Background: a robot's wrist is carried 166 mm in front of the reducer that rolls it. One part joins the two and lets the wrist's wires through. Each kilogram here loads the shoulder motor, so mass counts.

Datum: reducer face, on the roll axis.

1. Reducer: pilot 80 mm, 4 high; 8 mm diamond pin, 7 high, at radius 56, at 0°; ten M10 threads on a 112 mm circle, from 18°.
2. A wire tube, 45 mm outside, is fixed in the part and runs back through the reducer. It starts 20 mm in front of the face.
3. Wrist face at 166 mm: four M16 threads at (±109, ±77), and two 10 mm pins, 12 proud: a round one at (-100, 0) and a diamond pin at (100, 0). The bolts are driven from behind, past a gear case of 124 mm radius. On one side it reaches out further, so the wrist is rolled half round for the second pair.
4. Bending up to 3,480 N m; torque up to 1,950 N m.
5. Quantity: 800 a year.
6. Zero mark: a notch in the part's rear rim, 6 mm wide and 3 deep, lines up with one in the gear case. It lies 75° anticlockwise from the 8 mm pin, seen from the wrist.

Low mass points to aluminium. A356 is sand cast lying down, round a single core, and both end faces are milled.

The middle is a tube, 176 mm outside and 144 inside. Its section modulus is 295 cm³, so 3,480 N m gives 12 MPa. The bore leaves room to drive the ten M10 screws from inside, through a floor that is 24 mm thick under their washers.

In front the tube flares into a plate about 254 × 190 mm. This puts the M16 bolts outside the tube, where a driver reaches them from behind. The worst bolt takes about 10 kN: 3,480 N m × 172 / (2 × (172² + 18²)) mm.

Aluminium under a bolt head is the weak point. Tightened to 160 N m, an M16 pulls about 60 kN. The spot faces are 40 mm across for 35 mm washers, which spread this to about 83 MPa.

The wire tube is pressed into a 45 mm seat in the floor.

The model, in CadQuery:

```python
"""Neck. x runs forward along the roll axis, and the reducer's face lies at x = -661; the brief's (x, y) are y and z here."""

import math
import cadquery as cq

STOCK = 3  # left on a cast face that is machined
LEAD_IN = 0.8
CLEAR = {10: 11, 16: 17.5}
NOTCH = 6
NOTCH_DEEP = 3
DOWEL = 10
DOWEL_SUNK = 12

OUTPUT_FACE = -661
OUT_CIRCLE, OUT_SPOTS = 112, 10
OUT_PILOT, OUT_DOWEL = 80, (56, 8)
PILOT_HIGH, DOWEL_HIGH = 4, 7
TUBE_BORE, TUBE_OUTSIDE = 39, 45
OUTPUT_GRIP = 24

ZERO_4_ANGLE = 75
WRIST_REAR = -495
NECK_R, NECK_FLANGE_R, NECK_BORE = 88, 110, 144
NECK_LONG = WRIST_REAR - OUTPUT_FACE
WRIST_BOLTS, WRIST_DOWELS, WRIST_BOLT_GRIP = (218, 154), (-100, 100), 24
NECK_WASHER, WRIST_WASHER = (10.5, 25, 4), (17, 35, 5)  # thick steel washers keep the aluminium under 85 MPa
TUBE_4_SUNK, NECK_FLOOR = 20, OUTPUT_GRIP + 2


def across(x):
    """A workplane square to the roll axis, with y and z as its own axes."""
    return cq.Workplane("YZ", origin=(x, 0, 0))


def oblong(length, width, radius):
    return cq.Sketch().rect(length, width).vertices().fillet(radius)


def reamed(x, y, d, depth, way):
    """The room of a dowel hole that runs from x along the roll axis, forward (1) or back (-1)."""
    r, pilot = d / 2, (d - 0.2) / 2
    point = 0.6 * pilot  # 118 degree drills
    profile = [(0, 0), (0, r), (depth, r), (depth, pilot), (depth + 1, pilot), (depth + 1 + point, 0)]
    return (
        cq.Workplane("XY", origin=(x, y, 0))
        .polyline([(way * along, out) for along, out in profile])
        .close()
        .revolve(360, (0, 0, 0), (1, 0, 0))
    )


def on_neck_barrel(edge):
    """Whether an edge runs where the flare meets the barrel."""
    ends = (edge.startPoint(), edge.endPoint())
    return edge.Center().x > WRIST_REAR - 62 and all(abs(math.hypot(p.y, p.z) - NECK_R) < 0.05 for p in ends)


# Flange and barrel
rim = NECK_FLANGE_R - 6
neck = (
    cq.Workplane("XY", origin=(OUTPUT_FACE, 0, 0))
    .polyline([(0, 0), (0, rim), (26, rim), (36, NECK_R), (NECK_LONG - 10, NECK_R), (NECK_LONG - 10, 0)])
    .close()
    .revolve(360, (0, 0, 0), (1, 0, 0))
)
neck = neck.edges(cq.selectors.NearestToPointSelector((OUTPUT_FACE + 26, 0, 0))).fillet(8)
neck = neck.edges(cq.selectors.NearestToPointSelector((OUTPUT_FACE + 36, 0, 0))).fillet(16)

# Flare to the wrist
flare = across(WRIST_REAR).placeSketch(
    oblong(150, 150, 70).moved(cq.Location(cq.Vector(0, 0, -62))),
    oblong(253, 189, 17).moved(cq.Location(cq.Vector(0, 0, -26))),
    oblong(254, 190, 17).moved(cq.Location(cq.Vector(0, 0, STOCK))),
).loft(ruled=True)
neck = neck.union(flare)
neck = neck.edges().filter(on_neck_barrel).fillet(10)
neck = neck.cut(across(WRIST_REAR).circle(316 / 2).extrude(12))

# Reducer pilot, cable tube seat and the hollow inside
pilot_r, seat_r, tube_r = OUT_PILOT / 2, TUBE_OUTSIDE / 2, TUBE_BORE / 2
pilot_floor = PILOT_HIGH + 1
room = (
    cq.Workplane("XY", origin=(OUTPUT_FACE, 0, 0))
    .moveTo(0, 0)
    .lineTo(0, pilot_r + LEAD_IN)
    .lineTo(LEAD_IN, pilot_r)
    .lineTo(pilot_floor, pilot_r)
    .lineTo(pilot_floor, seat_r + LEAD_IN)
    .lineTo(pilot_floor + LEAD_IN, seat_r)
    .lineTo(TUBE_4_SUNK, seat_r)
    .lineTo(TUBE_4_SUNK, tube_r)
    .lineTo(NECK_FLOOR - 5, tube_r)
    .tangentArcPoint((5, 5))
    .lineTo(NECK_FLOOR, NECK_BORE / 2 - 4)
    .tangentArcPoint((4, 4))
    .lineTo(NECK_LONG + 30, NECK_BORE / 2)
    .lineTo(NECK_LONG + 30, 0)
    .close()
    .revolve(360, (0, 0, 0), (1, 0, 0))
)
neck = neck.cut(room)

# Reducer bolts, dowel and zero notch
neck = neck.cut(
    across(OUTPUT_FACE)
    .polarArray(OUT_CIRCLE / 2, 18, 360, OUT_SPOTS)
    .circle(CLEAR[10] / 2)
    .extrude(OUTPUT_GRIP + 4)
)
neck = neck.cut(
    across(OUTPUT_FACE + OUTPUT_GRIP)
    .polarArray(OUT_CIRCLE / 2, 18, 360, OUT_SPOTS)
    .circle((NECK_WASHER[1] + 1) / 2)
    .extrude(8)
)
neck = neck.cut(reamed(OUTPUT_FACE, OUT_DOWEL[0], OUT_DOWEL[1], DOWEL_HIGH + 1, 1))
neck = neck.cut(
    across(OUTPUT_FACE)
    .transformed(rotate=(0, 0, ZERO_4_ANGLE))
    .center(rim - NOTCH_DEEP + NOTCH, 0)
    .slot2D(2 * NOTCH, NOTCH)
    .extrude(12)
)

# Wrist bolts and dowels
neck = neck.cut(
    across(WRIST_REAR)
    .rarray(*WRIST_BOLTS, 2, 2)
    .circle(CLEAR[16] / 2)
    .extrude(-(WRIST_BOLT_GRIP + 24))
)
neck = neck.cut(
    across(WRIST_REAR - WRIST_BOLT_GRIP)
    .rarray(*WRIST_BOLTS, 2, 2)
    .circle((WRIST_WASHER[1] + 5) / 2)
    .extrude(-30)
)
for y in WRIST_DOWELS:
    neck = neck.cut(reamed(WRIST_REAR, y, DOWEL, DOWEL_SUNK, -1))

result = neck
```
